Behind the motor of a robot joint, this part closes the casing, holds the shaft's rear bearing and carries the brake and drive board. The casing's end face is the datum: bore 150 mm, outside 166 mm, four M4 threads on a 158 mm circle from 20°. The bearing, 72 × 12 mm, starts 3 mm inside that face. A shim in a 1 mm space behind it sets the end play, and the gear pushes it rearward with up to 0.6 kN. The brake sits 12 mm behind the datum on three M4 screws, on a 100 mm circle from 30°, and holds 10 N m. Four M3 board posts stand on a 122 mm circle from 45°. Two bundles of three 3.2 mm wires pass at 65 mm radius, at 61° and 119°. 600 a year.

Bearing seat and casing spigot must run true to each other, so this is a turned part in 6061-T6. The holes follow in a jig.

A spigot 4 mm long and 149.95 mm across centres it in the casing. The flange behind it is 12 mm thick, which puts the brake at its distance. The 72 mm bearing bore is 14 mm deep: 1 mm ahead of the bearing, 12 for the bearing and 1 for the shim. A 2 mm lip at the back takes the thrust. Its root has π × 72 × 2 = 452 mm² in shear, so 0.6 kN gives 1.3 MPa.

The brake's 10 N m puts 67 N on each M4 screw. Brake and posts screw into threads that run right through, so no nuts are needed. Three 3.2 mm wires fit a 6.9 mm circle, and the two holes are 7.4 mm.

CAD program (build123d, mm):

```python
"""Large rear flange. The casing's end face lies at z = 117, and the brake's face at z = 129."""

import math
from dataclasses import dataclass, replace
from functools import cache
from build123d import *

GEAR_EFFICIENCY = 0.7
PILOT_PLAY = 0.05  # off the diameter of a locating spigot
TRACK_STEP = 0.1  # off the diameter of a seal's track, so that the bearing passes over it
LEAD_IN = 0.5
CLEARANCE = {3: 3.4, 4: 4.5, 5: 5.5, 6: 6.6, 8: 9, 10: 11, 12: 13.5}


@dataclass(frozen=True)
class Screws:
    """A ring of screws: thread, length, how many, on which circle, from which angle."""

    size: int
    length: int
    count: int
    circle: float = 0
    start: float = 0


@dataclass(frozen=True)
class Bearing:
    """A sealed deep groove ball bearing."""

    name: str
    bore: float
    outside: float
    width: float
    suffix: str = "2RS"  # with C3 clearance where both rings sit tight

    inner_race = property(lambda b: b.bore + (b.outside - b.bore) / 3)
    outer_race = property(lambda b: b.outside - (b.outside - b.bore) / 3)


@dataclass(frozen=True)
class Connector:
    """A keyed, latched socket on a drive board, and its plug. mated: the height of the two together; pegs: the distance between its locating pegs."""

    name: str
    series: str
    along: int
    rows: int
    pitch: float
    length: float
    width: float
    height: float
    mated: float
    pegs: float = 0


POWER_PLUG = Connector("Harness", "Mega-Fit 23 A", 4, 2, 5.7, 24.5, 12.5, 15, 23.5, pegs=27.4)
MOTOR_PLUG = replace(POWER_PLUG, name="Phase", along=3, length=19, pegs=21.7)
WRIST_PLUG = replace(POWER_PLUG, name="Wrist harness", along=1, length=8.5, pegs=12.3)
SIGNAL_PLUG = Connector("Signal", "JST PHD 3 A", 4, 2, 2, 10, 5, 6.5, 9)
BRAKE_PLUG = Connector("Coil", "JST PH 2 A", 2, 1, 2, 6, 4.5, 6, 8)
SENSOR_PLUG = replace(BRAKE_PLUG, name="Feedback", along=6, length=14)


@dataclass(frozen=True)
class Board:
    """A drive board. Its bridge faces the motor; its sockets, (use, connector, x, y, angle) in the joint's frame, all face the cap."""

    name: str
    diameter: float
    bore: float
    sockets: tuple
    bridge_at: float  # the transistors' distance from the middle
    cooled: bool  # by a block between the bridge and the cap


LARGE_BOARD = Board("Large drive board", 136, 26, bridge_at=29, cooled=True, sockets=(
    ("tube power", POWER_PLUG, -37, -3, -90), ("branch power", POWER_PLUG, 37, -3, 90), ("wrist power", WRIST_PLUG, -56, -3, -90),
    ("tube signal", SIGNAL_PLUG, -33, -28, 0), ("branch signal", SIGNAL_PLUG, 37, -28, 0),
    ("motor", MOTOR_PLUG, 0, 56, 180), ("brake", BRAKE_PLUG, -21, -45, 0), ("encoders", SENSOR_PLUG, 21, -43, 0)))


@dataclass(frozen=True)
class Module:
    """One size of joint. Its z runs from the drum's output face to the cap, its x toward the side branch.
    Plain sizes across are diameters."""

    name: str
    # drum and cap
    drum: float
    length: float
    wall: float
    branch_at: float
    cap_height: float
    cap_edge: float
    rim_bore: float
    cap_screws: Screws
    cord: float  # of the cap's O-ring
    # hat-type strain wave gear with its crossed roller bearing
    gear_size: int
    ratio: int
    gear: float
    race: float
    teeth: float
    spline_face: float
    gear_face: float
    ring_width: float
    flex_flange: float
    casing_flange: float
    seat_bore: float
    seat_ring: float  # length of the ring that the gear is screwed to
    gear_screws: Screws
    output_screws: Screws
    # coupling of the output to the next link
    neck: float
    band: float
    spigot: float
    spigot_length: float
    coupling_screws: Screws
    dowel: float
    # hollow shaft, its bearings and the wire tube
    shaft_bore: float
    rotor_seat: float
    bearing: Bearing
    lip_seal: float
    lip_seal_width: float
    clip: float  # thickness of the DIN 471 circlip in front of the wave generator
    clip_groove: float
    clip_land: float
    tube_bearing: Bearing
    tube_bore: float
    # frameless motor, brake and electronics
    stator: float
    rotor: float
    stack: float
    winding: float
    casing: float
    rear_flange: float
    rear_screws: Screws
    brake: float
    brake_height: float
    brake_screws: Screws
    encoder: float
    posts: Screws
    board: Board
    phase_wire: float  # two to a phase
    # ratings, and catalogue masses in grams
    watts: int
    motor_torque: float  # lasting, at low speed
    gear_mean: int  # the gear's limits for mean and for repeated peak torque
    gear_peak: int
    brake_torque: float
    gear_grams: int
    motor_grams: int
    brake_grams: int

    journal = property(lambda m: m.bearing.bore)
    tube = property(lambda m: m.tube_bearing.bore)
    rim = property(lambda m: m.length - m.cap_height)
    flex_face = property(lambda m: m.gear_face + m.ring_width)
    casing_face = property(lambda m: m.flex_face + m.flex_flange)
    seat = property(lambda m: m.casing_face + m.casing_flange)
    floor = property(lambda m: m.seat + 3)
    front_bearing = property(lambda m: m.floor - m.bearing.width)
    nose = property(lambda m: m.front_bearing - 3 - m.lip_seal_width)
    cam_from = property(lambda m: m.spline_face + 3)
    cam_face = property(lambda m: m.cam_from + m.clip_land + m.clip)
    cam_to = property(lambda m: m.nose - 3)
    core_from = property(lambda m: m.floor + 3 + m.winding)
    core_to = property(lambda m: m.core_from + m.stack)
    casing_end = property(lambda m: m.core_to + m.winding + 7)
    brake_face = property(lambda m: m.casing_end + m.rear_flange)
    rear_bearing = property(lambda m: m.brake_face - 2 - SHIM - m.bearing.width)
    brake_top = property(lambda m: m.brake_face + m.brake_height)
    shaft_end = property(lambda m: m.brake_top + 7)
    tube_end = property(lambda m: m.shaft_end + 9)
    board_at = property(lambda m: m.brake_face + m.posts.length)
    board_top = property(lambda m: m.board_at + BOARD_THICKNESS)
    hub_seat = property(lambda m: m.journal - 3)  # under the wave generator and the brake's hub
    ring_seat = property(lambda m: m.journal - 5)  # under the motor's encoder ring
    track = property(lambda m: m.journal - TRACK_STEP)  # under the shaft's lip seal
    output_track = property(lambda m: m.gear - 2 * OUTPUT_SEAL)
    rated = property(lambda m: min(m.gear_mean, math.floor(GEAR_EFFICIENCY * m.motor_torque * (m.ratio + 1))))
    lead_hole = property(lambda m: round(2.3 * m.phase_wire, 1))
    lead_radius = property(lambda m: (m.brake + m.stator) / 4 - 0.5)


LARGE = Module(
    "Large", drum=220, length=220, wall=6, branch_at=100, cap_height=12, cap_edge=7, rim_bore=182, cap_screws=Screws(4, 12, 4, 196, 45), cord=2,
    gear_size=50, ratio=160, gear=214, race=179, teeth=129, spline_face=7, gear_face=16, ring_width=26, flex_flange=6, casing_flange=6, seat_bore=184, seat_ring=19,
    gear_screws=Screws(8, 50, 12, 200, 15), output_screws=Screws(8, 35, 16, 154),
    neck=194, band=188, spigot=174, spigot_length=18, coupling_screws=Screws(6, 16, 16, start=11.25), dowel=4,
    shaft_bore=35, rotor_seat=55, bearing=Bearing("6910", 50, 72, 12, "2RS C3"), lip_seal=68, lip_seal_width=8, clip=1.75, clip_groove=44.5, clip_land=3.8, tube_bearing=Bearing("6706", 30, 37, 4), tube_bore=26,
    stator=150, rotor=96, stack=32, winding=9, casing=166, rear_flange=12, rear_screws=Screws(4, 20, 4, 158, 20),
    brake=112, brake_height=26, brake_screws=Screws(4, 35, 3, 100, 30), encoder=66, posts=Screws(3, 50, 4, 122, 45), board=LARGE_BOARD, phase_wire=3.2,
    watts=2000, motor_torque=9.8, gear_mean=1096, gear_peak=1534, brake_torque=10, gear_grams=9600, motor_grams=3300, brake_grams=1350)
SHIM = 1  # room behind the rear bearing
OUTPUT_SEAL = 5
BOARD_THICKNESS = 1.6
PHASE_ANGLES = (61, 119)
DOWN = Align.CENTER, Align.CENTER, Align.MAX
FLIP = Rot(X=180)


def outline(corners, plane=Plane.XY):
    """A sketch through (x, y) corners; a third number is a chamfer there, or a radius if it is negative."""
    with BuildSketch(plane) as sketch:
        Polygon(*[corner[:2] for corner in corners], align=None)
        for x, y, size in (corner for corner in corners if len(corner) > 2):
            vertex = sketch.vertices().sort_by_distance((x, y, 0))[0]
            chamfer(vertex, size) if size > 0 else fillet(vertex, -size)
    return sketch.sketch


def turn(*corners, mode=Mode.ADD, at=Location()):
    """Revolves a section of (diameter, z) corners about z."""
    section = outline([(d / 2, *rest) for d, *rest in corners], Plane.XZ)
    revolve(at * section, Axis.Z.located(at), mode=mode)


def circle_of(screws, z, down=False):
    """Places on a bolt circle, with their z out of the face: up, or down."""
    return [Pos(Z=z) * place * (FLIP if down else Rot()) for place in PolarLocations(screws.circle / 2, screws.count, screws.start).local_locations]


def polar(radius, angle, z):
    return radius * math.cos(math.radians(angle)), radius * math.sin(math.radians(angle)), z


def drill(places, diameter, depth):
    with Locations(*places):
        Cylinder(diameter / 2, depth, align=DOWN, mode=Mode.SUBTRACT)


@cache
def make_rear_flange(m):
    inner, lip = m.casing_end - 4, m.brake_face - 2
    with BuildPart() as flange:
        turn((m.bearing.outside, inner, LEAD_IN), (m.stator - PILOT_PLAY, inner, LEAD_IN), (m.stator - PILOT_PLAY, m.casing_end), (m.casing, m.casing_end, LEAD_IN),
             (m.casing, m.brake_face, LEAD_IN), (m.bearing.outer_race, m.brake_face), (m.bearing.outer_race, lip), (m.bearing.outside, lip))
        drill(circle_of(m.rear_screws, m.brake_face), CLEARANCE[m.rear_screws.size], m.rear_flange)
        drill(circle_of(m.brake_screws, m.brake_face), m.brake_screws.size, m.brake_face - inner)
        drill(circle_of(m.posts, m.brake_face), m.posts.size, m.brake_face - inner)
        drill([Pos(*polar(m.lead_radius, angle, m.brake_face)) for angle in PHASE_ANGLES], m.lead_hole, m.brake_face - inner)
    return flange.part


result = make_rear_flange(LARGE)
```
